A battery pack lies on a tray in a teaching rover and has to stay there when the rover is carried upside down or driven into a wall. Design what holds it down.

Take the tray's surface and the pack's middle as datum. The pack is 68 mm wide, 37 mm high and 55 mm long, and weighs 0.3 kg; allow 10 N sideways. The tray has an M3 thread 45 mm to each side of the middle. Two lips of the tray, 30 mm wide and 14 mm high, stand 0.5 mm clear of the pack's front and rear ends. Self-adhesive foam pads, 30 × 30 × 3 mm, go on the top and both sides of the pack, and should be squeezed to 2 mm. Leads cross above, so stay below 42 mm. The pack is changed by technicians with a screwdriver. Yearly need: 1,000.

A hat section does the job in one piece: two feet, two walls and a top. It is laser-cut from 1.52 mm 5052-H32 and bent four times.

The inside follows from the pack and its squeezed pads: 68 + 2 × 2 = 72 mm wide and 37 + 2 = 39 mm high. The pads then hold the pack without rattle and take up its tolerance. The strap is open to front and rear; there the tray's lips stop the pack when the rover hits a wall. With the sheet on top, the strap is 40.5 mm high, under the 42 mm limit. It is 30 mm wide, so that the pads are fully backed.

The feet are 15 mm long. Their 3.4 mm holes at 45 mm leave the screw's head about 3 mm clear of the bend and 4.3 mm of metal to the end. Two screws free the pack. At 10 N the thin sheet has ample strength.

The part in build123d (millimetres):

```python
"""Battery strap. A hat section that holds the pack on the floor between three foam pads"""

from build123d import *

SHEET = 1.9
THIN = 1.52
M2 = 2
M25 = 2.5
M3 = 3
M4 = 4
CLEAR = {M2: 2.3, M25: 2.8, M3: 3.4, M4: 4.5}
SIDES = (1, -1)
BATTERY, STRAP_WIDTH, STRAP_FOOT, STRAP_SCREW_X = (68, 55, 37), 30, 15, 45
FOAM_GAP = 2


def at_y(y):
    """Drawn in x and z; it extrudes toward -y."""
    return Plane.XZ.offset(-y)


def at_z(z):
    return Plane.XY.offset(z)


def mirrored(*points):
    return [(side * x, y) for x, y in points for side in SIDES]


def bent_section(plane, points, thickness=SHEET):
    """The section of a bent sheet. points are the corners of one face, and the metal lies to their left."""
    face = [Vector(p) for p in points]
    ways = [(b - a).normalized() for a, b in zip(face, face[1:])]
    lefts = [Vector(-w.Y, w.X) for w in [ways[0], *ways, ways[-1]]]
    back = [p + (a + b) * (thickness / (1 + a.dot(b))) for p, a, b in zip(face, lefts, lefts[1:])]
    with BuildSketch(plane) as sketch:
        Polygon(*face, *back[::-1], align=None)
        for k in range(1, len(face) - 1):
            outside, inside = (face[k], back[k]) if ways[k - 1].cross(ways[k]).Z > 0 else (back[k], face[k])
            fillet(sketch.vertices().sort_by_distance(outside)[0], 2 * thickness)
            fillet(sketch.vertices().sort_by_distance(inside)[0], thickness)
    return sketch.sketch


def holes(plane, points, diameter, depth=SHEET):
    """Drills the part in hand, depth to each side of the plane."""
    with BuildSketch(plane) as sketch:
        with Locations(*points):
            Circle(diameter / 2)
    extrude(sketch.sketch, depth, both=True, mode=Mode.SUBTRACT)


half, top = BATTERY[0] / 2 + FOAM_GAP, BATTERY[2] + FOAM_GAP
with BuildPart() as strap:
    extrude(bent_section(at_y(0), [(-half - STRAP_FOOT, 0), (-half, 0), (-half, top), (half, top), (half, 0), (half + STRAP_FOOT, 0)], THIN), STRAP_WIDTH / 2, both=True)
    holes(at_z(0), mirrored((STRAP_SCREW_X, 0)), CLEAR[M3])

result = strap.part
```
